Side and back panels of a steel cabinet are screwed on from outside, and they stand proud of the frame. Something has to fill the gap at each screw, or tightening would dish the panel.

- The panel's outer face lies 7 mm off the frame's post. Its sheet is 1.5 mm thick.
- An M5 screw passes a 6 mm hole in the panel and threads into the flat face of the post.
- The part stays with the panel when the panel is taken off, and must not narrow the screw's hole if it is fixed slightly off centre.
- It meets the painted post directly, so its edges mustn't cut the paint.
- Indoor use.
- 4,000 a year.

The gap sets the length: 7 − 1.5 = 5.5 mm. A plain ring fills it, and the screw then clamps metal on metal instead of bending the sheet.

I turn it from mild steel bar, which welds readily to the panel's back and so stays with the panel. The shape is only a face, a bore and a cut-off, so 4,000 a year run quickly from bar and need no tool of their own.

The bore is 6.6 mm against the panel's 6 mm hole. The ring can sit 0.3 mm off centre before its edge shows in the hole. The outside is 16 mm, which leaves a wall of 4.7 mm and a bearing face of about 167 mm².

Tumbling takes the sharp edges off before the ring is welded on. It is then powder coated with the panel.

The model, in build123d:

```python
"""Panel spacer."""

from build123d import *

SKIN = 1.5
CLEAR = {3: 3.4, 4: 4.5, 5: 5.5, 6: 6.6, 8: 9, 12: 13.5}
PANEL_PROUD = 7
PANEL_SPACER = (16, CLEAR[6], PANEL_PROUD - SKIN)


def rounds(d, z0, z1, points=((0, 0),), mode=Mode.ADD):
    with Locations(*[(x, y, (z0 + z1) / 2) for x, y in points]):
        Cylinder(d / 2, abs(z1 - z0), mode=mode)


across, bore, long = PANEL_SPACER
with BuildPart() as part:
    rounds(across, 0, long)
    Hole(bore / 2)

result = part.part
```
